Eight plug-in drawers slide in one cell of a switchboard. Please design the cell's left wall, 200 a year. Datum: the wall's inner face, y rearward from the frame's front, z from the floor.

- Drawer seams: z 215, 515, 815, 1,040, then every 150 to 1,790. At each the wall holds a shelf, its top 4 above the seam, with a tongue 1.5 thick at y 20 to 40 and, behind y 43, a side flange that lies on the wall down to 13 below the seam.
- The cell's back joins it at y 370.
- Busbar supports end in tenons 48 x 20, centred on y 420, at z 75, 440, 740, 1,040, 1,340, 1,580 and 1,790.
- Struts outside take screws at y 100 and 300, z 479 and 1,914.
- A 25 mm conduit passes at y 353, z 1,875.
- A drawer's side stands 6.5 from the wall. Its top edge is 134 above the seam and ends at y 335. Pulled out 90 mm, the drawer must not tip.
- Each drawer is earthed through this wall. Its contact, a tinned copper spring 40 wide, presses on bare metal 75 above the seam, at y 264 to 270 with the drawer in, and slides forward with it.

Room: y 7 to 466, z 45 to 1,955. The drawers' lock cams turn in front of it.

This wall locates shelves and busbar supports, and it has to stop eight drawers from tipping. I use a flat galvanised sheet, 1.5 thick, 447 deep and 1,890 high. It must stay unpainted, since the drawers' earth contacts slide on its bare zinc; no opening crosses their tracks. It can be spot welded to the shelves and the back.

Slots set the parts in place. Each shelf's tongue enters one of nine slots 20.4 x 2, and the supports' tenons enter seven of 48.2 x 20.2. Four 6.5 holes take the screws into the struts, and a 40 mm hole passes the conduit.

Against tipping, two lugs per drawer are lanced out of the wall itself, which saves sixteen separate brackets. Each is 30 wide and reaches 10.25 mm inward, so it laps the drawer's edge by almost 4 mm, with 1 mm of air above it. The lugs stand at y 50 and 200. With the drawer 90 mm out, its rear end is at y 245, still under both.

CAD program (FreeCAD, mm):

```python
"""Drawer left wall."""

import math

import FreeCAD as App
import Part
from FreeCAD import Vector

THIN = 1.5  # sheet; the lugs' inside corners are drawn sharp
CLEAR = 6.5
STRUT_HOLE_DROP = 16
DRAWER_HEIGHTS = (300, 300, 225, 150, 150, 150, 150, 150)
DRAWER_SEAMS = [215]
for height in DRAWER_HEIGHTS:
    DRAWER_SEAMS.append(DRAWER_SEAMS[-1] + height)
RISER_HOLDS = (440, 740, 1040, 1340, 1790)
RISER_FOOT_Z = 75
RISER_BRACE_Z = 1580
HOLD_THICK = 20
TENON_Y = (396, 444)
CELL_Y, CELL_Z, CELL_STRUTS = (15, 462), (55, 1945), (495, 1930)
CELL_SCREW_Y = (100, 300)
SHELF_TOP = 4
LUG, LUG_Y = (30, 11), (50, 200)  # lanced from the drawer cell's walls: width and length
SIDE_TONGUE = (20, 40)
TRAY_Z = (7, 134)
TRUNK_Y, TRUNK_Z, TRUNK_HOLE = 353, 1875, 40  # the conduit that joins the sections


def grid(us, vs):
    return [(u, v) for u in us for v in vs]


def round_hole(diameter, y, z):
    return Part.makeCylinder(diameter / 2, 3 * THIN, Vector(-2 * THIN, y, z), Vector(1, 0, 0))


def window(width, height, y, z):
    """A rectangular opening through the sheet, by its middle."""
    return Part.makeBox(3 * THIN, width, height, Vector(-2 * THIN, y - width / 2, z - height / 2))


def lug_roots():
    """Just above each drawer's tray, which the lugs keep from tipping."""
    return grid(LUG_Y, [seam + TRAY_Z[1] + 1 + THIN / 2 for seam in DRAWER_SEAMS[:-1]])


def lug(y, z):
    """A tongue bent inward from the sheet, rounded on the outside of its bend."""
    r = THIN / 2
    start = y - LUG[0] / 2
    tip = LUG[1] - r
    bend_from = Vector(-THIN, start, z)
    bend_mid = Vector(-r - r * math.sqrt(0.5), start, z + r * math.sqrt(0.5))
    bend_to = Vector(-r, start, z + r)
    bend = Part.Arc(bend_from, bend_mid, bend_to).toShape()
    straight = Part.makePolygon([
        bend_to,
        Vector(tip, start, z + r),
        Vector(tip, start, z - r),
        Vector(-THIN, start, z - r),
        bend_from,
    ])
    profile = Part.Face(Part.Wire([bend] + straight.Edges))
    return profile.extrude(Vector(0, LUG[0], 0))


holds = [RISER_FOOT_Z, *RISER_HOLDS, RISER_BRACE_Z]

wall = Part.makeBox(
    THIN, CELL_Y[1] - CELL_Y[0], CELL_Z[1] - CELL_Z[0], Vector(-THIN, CELL_Y[0], CELL_Z[0])
)

openings = [round_hole(CLEAR, y, z) for y, z in grid(CELL_SCREW_Y, [z - STRUT_HOLE_DROP for z in CELL_STRUTS])]
openings += [window(TENON_Y[1] - TENON_Y[0] + 0.2, HOLD_THICK + 0.2, sum(TENON_Y) / 2, z) for z in holds]
openings += [
    window(SIDE_TONGUE[1] - SIDE_TONGUE[0] + 0.4, 2, sum(SIDE_TONGUE) / 2, z + SHELF_TOP - THIN + 1)
    for z in DRAWER_SEAMS
]
openings.append(round_hole(TRUNK_HOLE, TRUNK_Y, TRUNK_Z))
openings += [window(LUG[0], LUG[1], y, z + LUG[1] / 2) for y, z in lug_roots()]
wall = wall.cut(openings)

result = wall.fuse([lug(y, z) for y, z in lug_roots()]).removeSplitter()
Part.show(result)
```
